When a panel clamp opens, its slide runs up against a fixed bar. This part goes between them and takes the knock out of each opening.

- The slide's top edge is 166 mm long and 12 mm thick. The bar overlaps 10 mm of that thickness.
- At the end of the stroke, 3 mm is left between slide and bar. The air cylinder that moves the slide reaches its own end there too.
- The slide arrives at up to 0.2 m/s, and the air then presses it on with up to 1250 N.
- It may be fixed to the bar only; the slide must leave it freely.
- Dry, dusty air.
- There are three clamps in a machine, so 900 are needed a year.

The strip is 4 mm thick, 1 mm more than the gap, and the bar's overlap sets the width at 10 mm. Only the length is open.

A strip of 3 mm, the same as the gap, would miss its purpose. The slide would only just touch it when the cylinder reaches its own end, so the rubber would not be squeezed and the cylinder would take the knock. At 4 mm the slide meets the rubber 1 mm before that end.

At 100 mm the standing pressure is 1250 / (10 × 100) = 1.25 MPa, which sheet rubber bears. In this shape, rubber of 60 Shore A has a compression modulus of about 9 MPa, so a 4 mm strip gives 1.25 / 9 × 4 = 0.6 mm. That is less than the 1 mm to spare, so the slide comes to rest on the rubber. The slide's edge is 166 mm long, so the strip stays well within it and is loaded along its whole length.

It is die-cut from rubber strip, flat on both sides, with 2 mm corner radii so that no sharp corner starts to peel. A moulded shape would add nothing within 4 mm.

CAD program (OpenSCAD, mm):

```openscad
// Buffer. Here `length` is the strip's 10 mm width, along X, and `width` is its 100 mm length, along Y.

$fn = 96;

buffer_t = 4;  // 1 mm more than the gap, so that the slide meets the rubber before the cylinder reaches its own end

length = 10;
width = 100;
thickness = buffer_t;
corner_r = 2;

module oblong(w, h, r) {
    offset(r) square([w - 2 * r, h - 2 * r], center = true);
}

linear_extrude(thickness) oblong(length, width, corner_r);
```
